- Job: carry the first drops of a leak to the sensing pads on a circuit board inside a sealed motor housing.
- It is glued to the flat end cap, in a round chamber 43 mm across.
- The board stands upright on the cap's side. Its face is 4.4 mm from the chamber's axis, it is 39 wide, and its lower end is 2.5 above the cap's floor. The pads are at that end.
- Opposite the board, a 10 mm connector hole in the wall begins 5.5 above the floor.
- Some housings stand upright on this cap. Others lie flat, with the connector 45° to either side of straight down. Water must be found in both cases.
- It must stay in touch with the pads under vibration. 200 a year.

Water collects on the cap when the housing stands, and along the lower wall when it lies. One piece of felt covers both: it fills the 43 mm circle on the connector's side, so its rim touches the wall wherever the low side may be.

Its straight edge runs 4.7 mm past the axis, where the board's face is at 4.4. The felt is thus squeezed by 0.3 mm and keeps pressing on the pads, while the glue on the cap keeps it from creeping off them. That edge is about 42 mm long, more than the board's width.

The thickness is 5 mm. It covers the lowest 2.5 mm of the board and stays 0.5 mm below the connector's hole. Felt soaks up a few drops and spreads them, where a bare floor would let them run past the pads. A laser cuts the outline from sheet without a die.

The part in CadQuery (millimetres):

```python
"""Leak wick."""

import cadquery as cq

BODY_D = 56
CHAMBER_D = 43
LUG_X = -6
WICK_T, WICK_NIP = 5, 0.3  # felt on the cap is the floor of an upright thruster and reaches the low side of a lying one; it presses on the driver's leak pads
BOARD_T = 1.6

wick = (
    cq.Workplane("XY")
    .circle(CHAMBER_D / 2)
    .extrude(WICK_T)
    .cut(
        cq.Workplane("XY")
        .box(CHAMBER_D, BODY_D, WICK_T, centered=(False, True, False))
        .translate((LUG_X + BOARD_T - WICK_NIP - CHAMBER_D, 0, 0))
    )
)

result = wick
```
